The fan casing of our air shower has a 290 mm opening in its front sheet, because the wheel is fitted through it. Once the wheel is in, this part closes the opening down to the wheel's eye and leads the air in: 382 m³/h.

Take the wheel's axis and the outer face of the front sheet as datum. Three M4 threads lie in the sheet on a 306 mm circle. The wheel turns at 2750 rpm. Its eye is a neck of 172 mm bore, whose edge ends 6 mm behind the datum face; the shroud's flat part lies 17.5 mm behind it. Overlap the neck, but stay at least 2 mm from it, as the motor rocks slightly. The motor, 102 mm in diameter, stands in the middle and comes 28 mm out of the casing.

A wire guard, 200 mm across, sits in front and shares the three screws. Air is at 10 to 35 °C and prefiltered. Quantity: 800 a year.

A round, thin funnel in these numbers suits spinning: one chuck, then trimming and drilling. I use 1.5 mm aluminium 5052-H32.

The flange is 324 mm across, so it laps the 290 mm opening by 17 mm all round. It has three 4.5 mm holes on 306 mm, and its flat face also takes the guard's feet.

The throat has a bore of 163 mm. Beside the 102 mm motor that leaves 0.0127 m², and 0.106 m³/s passes at about 8 m/s. The air turns in over a radius of 9.5 mm instead of a sharp sheet edge.

Outside, the throat measures 166 mm, which leaves 3 mm to the wheel's neck, and a little under that at the neck's edge. It reaches about 12 mm behind the front sheet's outer face and so overlaps the neck by nearly 6 mm. Air that leaks back from the casing has to pass this narrow ring.

The part in build123d (millimetres):

```python
"""Inlet bell."""

import math
from build123d import *

SHEET = 1.2
CLEAR = {3: 3.4, 4: 4.5, 5: 5.5, 6: 6.6, 8: 9}  # ISO 273, medium
BELL_D, BELL_PCD, BELL_SCREWS, BELL_THROAT, BELL_DEEP, BELL_R = 324, 306, 3, 166, 13, 8
WHEEL_T = 1.5
X, Y, Z = Vector(1, 0, 0), Vector(0, 1, 0), Vector(0, 0, 1)
STANDING = (Align.CENTER, Align.CENTER, Align.MIN)


def facing(point, way=Z, across=None):
    """A place at point, with its z along way and its x along across."""
    return Plane(Vector(point), x_dir=across or (Y if abs(way.X) > 0.5 else X), z_dir=way).location


def polar(radius, angle):
    return radius * math.cos(math.radians(angle)), radius * math.sin(math.radians(angle))


def circle_of(pcd, count, start):
    return [polar(pcd / 2, start + 360 * k / count) for k in range(count)]


def holes(spots, d, depth, way=Z):
    with Locations(*[facing(spot, way) for spot in spots]):
        Cylinder(d / 2, depth, align=STANDING, mode=Mode.SUBTRACT)


def strip(points, t=SHEET):
    """The section of formed sheet. One face runs through the points, with the metal on its left; a corner (u, v) has an inside radius of t, and (u, v, r) of r."""
    spots = [Vector(p[:2]) for p in points]
    ways = [(b - a).normalized() for a, b in zip(spots, spots[1:])]
    with BuildSketch() as section:
        with BuildLine():
            for side in (0, t):
                at = spots[0] + Z.cross(ways[0]) * side
                for point, spot, before, after in zip(points[1:], spots[1:], ways, ways[1:]):
                    turn = math.atan2(before.cross(after).Z, before.dot(after))
                    inside = point[2] if len(point) > 2 else t
                    radius = inside + t if turn > 0 else -inside
                    centre = spot - before * (radius * math.tan(turn / 2)) + Z.cross(before) * radius
                    arc = [centre - Z.cross(way.normalized()) * (radius - side) for way in (before, before + after, after)]
                    if (arc[0] - at).length > 1e-6:
                        Line(at, arc[0])
                    ThreePointArc(*arc)
                    at = arc[2]
                Line(at, spots[-1] + Z.cross(ways[-1]) * side)
            for end in (0, -1):
                Line(spots[end], spots[end] + Z.cross(ways[end]) * t)
        make_face()
    return section.sketch


def opened(spun, bore):
    """A neck that was spun shut over a round nose, cut open to its bore."""
    with BuildPart() as part:
        add(spun)
        Hole(bore / 2)
    return part.part


BELL_SPOTS = circle_of(BELL_PCD, BELL_SCREWS, 30)


def spun_bell():
    with BuildPart() as part:
        revolve(Plane.XZ * strip([(0, -BELL_DEEP), (BELL_THROAT / 2, -BELL_DEEP, 2 * WHEEL_T), (BELL_THROAT / 2, 0, BELL_R), (BELL_D / 2, 0)], WHEEL_T))
    return part.part


with BuildPart() as part:
    add(opened(spun_bell(), BELL_THROAT - 2 * WHEEL_T))
    holes(BELL_SPOTS, CLEAR[4], WHEEL_T)

result = part.part
```
